This is the moving surface at the rear of a model plane's left tail panel. It swings 25° each way; 5,000 a year.

Measure s along the panel from its root and y aft from the nose, in mm. The hinge line runs from s 9, y 590 to s 133, y 613, at the panel's upper surface. The panel's rear wall stands 1 ahead of it and is square to the surface. The panel is 8.7 thick at the inner end of the hinge line and 7.7 at the outer. The trailing edge runs from y 616.8 to 641.6. The hinge is a film, 12 wide and 0.125 thick, glued on top across the gap.

A control horn with a base 11 x 11 clamps the surface from below at s 36.5, y 608.5, against a plate of the same size above. Two 2 mm pegs, 6.8 apart, join them, with 6 between the plates. Its pushrod can pull with 24 N. Keep the weight down, since it hangs far behind the balance point.

I mould it in foam, in one piece that carries on the panel's section to a trailing edge 3 thick. It is 124 long, which leaves 1 free at each end of the notch.

The hinge is at the top, so when the surface swings down its lower front edge moves toward the panel. The front face therefore starts 1 behind the hinge line and, below 2.6, slopes back at 24°. At 25° down it still clears the wall. A recess about 0.45 deep along the front takes the film below the surface and gives it 5 to glue on.

The surface tapers where the horn sits, and a horn on a slope would rock under 24 N. A square pad, 11.2 on a side and exactly 6 thick, gives horn and plate two parallel faces. Two holes of 2.1 let the pegs through, so the pull is shared by both faces and not by the glue on one.

The part in build123d (millimetres):

```python
"""Left ruddervator."""

import functools
import math
from bisect import bisect
from build123d import *

GLUE = 0.08  # bond line
TE_THICK = 3
HALF_FOIL = [0, 0.135, 0.26, 0.365, 0.44, 0.485, 0.5, 0.5, 0.45, 0.26, 0]
TAIL_FOIL = (-10, [-h for h in HALF_FOIL[:0:-1]] + HALF_FOIL)
TAIL_ROWS = [(0, 479, 615, 13.5), (134, 567, 641.8, 7.6), (152, 579, 645.4, 4.2)]  # span, leading edge, trailing edge, thickness
TAIL_HINGE = [(9, 590), (133, 613)]
TAIL_SERVO, TAIL_HORN = (34.4, 560.5, -2.2), (36.5, 608.5)
SERVO_SIZE, SERVO_SHAFT_IN, SERVO_FOOT, SERVO_LUG = (23, 12, 22), 6, 30.5, (32, 2, 16)  # 9 g class; heights run up from the foot, which lies 30.5 below the arm's face
ARM_HOLES = (12, 9)
HORN_BASE = (11, 11, 1.4)
HORN_HOLES = [(-4, 11), (-3, 7.6)]
HORN_CLAMP = 6
HORN_PEGS = 3.4
HINGE_GAP = 2
FILM_WIDTH = 12
HINGE_BEVEL = 17
CUT, KEEP = Mode.SUBTRACT, Mode.INTERSECT


def tan(degrees):
    return math.tan(math.radians(degrees))


def outline(points, plane=Plane.XY, radius=0):
    """A polygon as a sketch that looks the same way as its plane."""
    if sum(a[0] * b[1] - b[0] * a[1] for a, b in zip(points, [*points[1:], points[0]])) < 0:
        points = points[::-1]
    face = Face(Wire.make_polygon([(u, v, 0) for u, v in points]))
    return plane.location * (face.fillet_2d(radius, face.vertices()) if radius else face)


def prism(points, plane, start, end, radius=0):
    return Solid.extrude(outline(points, plane.offset(start), radius), plane.z_dir * (end - start))


def corners(u0, u1, v0, v1):
    return [(u0, v0), (u1, v0), (u1, v1), (u0, v1)]


def block(x0, x1, y0, y1, z0, z1):
    return prism(corners(x0, x1, y0, y1), Plane.XY, z0, z1)


def pin(d, start, end, d_end=None):
    """A cylinder or cone from point to point."""
    way = Vector(end) - Vector(start)
    plane = Plane(start, z_dir=way)
    return Solid.make_cone(d / 2, d_end / 2, way.length, plane) if d_end else Solid.make_cylinder(d / 2, way.length, plane)


def faired(rows, at):
    """The row at a station, on curves that pass through the given rows and never overshoot them."""
    k = min(max(bisect([r[0] for r in rows], at) - 1, 0), len(rows) - 2)
    rate = lambda i: [(v - u) / (rows[i + 1][0] - rows[i][0]) for u, v in zip(rows[i], rows[i + 1])]
    slope = lambda i: [2 * p * q / (p + q) if p * q > 0 else 0 for p, q in zip(rate(max(i - 1, 0)), rate(min(i, len(rows) - 2)))]
    h = rows[k + 1][0] - rows[k][0]
    t = (at - rows[k][0]) / h
    return [(1 + 2 * t) * (1 - t) ** 2 * a + t * (1 - t) ** 2 * h * p + t * t * (3 - 2 * t) * b + t * t * (t - 1) * h * q for a, b, p, q in zip(rows[k], rows[k + 1], slope(k), slope(k + 1))]


def foil_points(table, lead, trail, thick, inset=0.0):
    first, heights = table
    blunt = TE_THICK / 2 if first == -10 else TE_THICK
    roots = [(first + k) / 10 for k in range(len(heights))]
    line = [Vector(lead + (trail - lead) * u * u, h * thick + (math.copysign(blunt * u ** 6, u) if u > 0 or first == -10 else 0)) for u, h in zip(roots, heights)]
    ways = [(line[min(k + 1, len(line) - 1)] - line[max(k - 1, 0)]).normalized() for k in range(len(line))]
    if first > -10:
        ways[0] = Vector(-1, 0)
    return [(p.X + inset * w.Y, p.Y - inset * w.X) for p, w in zip(line, ways)]


def foil(table, x, lead, trail, thick, base=0.0, inset=0.0):
    """An aerofoil across x, from its under side round the nose to its blunt trailing edge."""
    spots = [Vector(x, y, base + z) for y, z in foil_points(table, lead, trail, thick, inset)]
    spots[-1] = Vector(x, trail - inset, spots[-1].Z)
    heel = Vector(x, trail - inset, spots[0].Z)
    if table[0] == -10:
        return Wire([Edge.make_spline([heel, *spots[1:]], parameters=list(range(len(spots)))), Edge.make_line(spots[-1], heel)])
    ends = [Vector(0, -0.1 * (trail - lead), 0), (spots[-1] * 3 - spots[-2] * 4 + spots[-3]) / 2]
    return Wire([Edge.make_spline(spots, ends, parameters=list(range(len(spots))), scale=False), Edge.make_line(spots[-1], heel), Edge.make_line(heel, spots[0])])


@functools.cache
def tail_skin(inset=0.0):
    return Solid.make_loft([foil(TAIL_FOIL, *row, inset=inset) for row in TAIL_ROWS], ruled=True)


def tail_top(span, y):
    (_, *root), (end, *tip) = TAIL_ROWS[:2]
    return faired(foil_points(TAIL_FOIL, *(a + (b - a) * span / end for a, b in zip(root, tip)))[10:], y)[1]


class Control:
    """A control surface of the left side with its hinge, servo, horn and pushrod, in the coordinates of its panel."""

    def __init__(self, hinge, slope, span, shaft, seat, holes, rod_length):
        start, end = map(Vector, hinge)
        along = (end - start).normalized()
        aft = Vector(0, 0, 1).cross(along).normalized() - Vector(0, 0, slope)
        self.hinge, self.length = Plane(start, x_dir=along, z_dir=along.cross(aft)), (end - start).length
        self.span, self.aft = Vector(span), Vector(0, 1, 0)
        self.down = self.aft.cross(self.span)
        self.shaft, self.seat, self.rod_length = Vector(shaft), Vector(seat), rod_length
        self.arm, self.horn_hole = ARM_HOLES[holes], HORN_HOLES[holes]

    def room(self):
        """The notch for the surface, and the land for the film."""
        return [self.hinge.location * block(0, self.length, -HINGE_GAP / 2, 70, -25, 25), self.land()]

    def land(self):
        return self.hinge.location * block(0, self.length, -FILM_WIDTH / 2 - 0.2, FILM_WIDTH / 2 + 0.2, 0, 5)

    def blank(self):
        """What the surface keeps of its panel's skin: bevelled under the hinge, with a gap at each end."""
        front = HINGE_GAP / 2
        return self.hinge.location * prism([(front, 9), (front, -2.6), (front + 22 * tan(HINGE_BEVEL + 7), -24.6), (60, -24.6), (60, 9)], Plane.YZ, 1, self.length - 1)

    def horn_seats(self):
        """The pad that the horn clamps, and what is cleared for its base, backplate and pegs."""
        at, (long, wide, _) = Plane(self.seat, x_dir=self.aft, z_dir=self.down).location, HORN_BASE
        room = corners(-long / 2 - 0.1, long / 2 + 0.1, -wide / 2 - 0.1, wide / 2 + 0.1)
        return [at * prism(room, Plane.XY, -HORN_CLAMP, 0)], [at * prism(room, Plane.XY, 0, 5), at * prism(room, Plane.XY, -HORN_CLAMP - 8, -HORN_CLAMP),
                                                             *(at * pin(2.1, (u, 0, 1), (u, 0, -HORN_CLAMP - 1)) for u in (-HORN_PEGS, HORN_PEGS))]

    def servo_pocket(self, extra=0.0):
        """The bed of the case and its lugs, and the bay in which the arm swings; extra takes both that much deeper."""
        plane = Plane(self.shaft, x_dir=self.span, z_dir=-self.down)
        (long, wide, high), (lugs, lug_t, lug_at), fit = SERVO_SIZE, SERVO_LUG, GLUE
        front, rear, foot, ear = SERVO_SHAFT_IN - long - fit, SERVO_SHAFT_IN + fit, -SERVO_FOOT - fit, (lugs - long) / 2
        lug = (lug_at - SERVO_FOOT - fit, lug_at + lug_t - SERVO_FOOT + fit)
        bed = [(foot, front), (lug[0], front), (lug[0], front - ear), (lug[1], front - ear), (lug[1], front), (high - SERVO_FOOT + fit, front), (high - SERVO_FOOT + fit, -11),
               (-3.5, -11), (-3.5, rear), (lug[1], rear), (lug[1], rear + ear), (lug[0], rear + ear), (lug[0], rear), (foot, rear)]
        return [prism(bed, plane, -20, wide / 2 + extra), prism(corners(-6.5, 8, -12.5, 12.5), plane, -20, 4.2 + extra, 2.5)]


RUDDERVATOR = Control([(s, y, tail_top(s, y) - 0.45) for s, y in TAIL_HINGE], 0.07, (1, 0, 0), TAIL_SERVO, (*TAIL_HORN, -HORN_CLAMP / 2), 1, 32)

pads, rooms = RUDDERVATOR.horn_seats()
with BuildPart() as surface:
    add(tail_skin())
    add(RUDDERVATOR.blank(), mode=KEEP)
    add(RUDDERVATOR.land(), mode=CUT)
    add(pads)
    add(rooms, mode=CUT)

result = surface.part
```
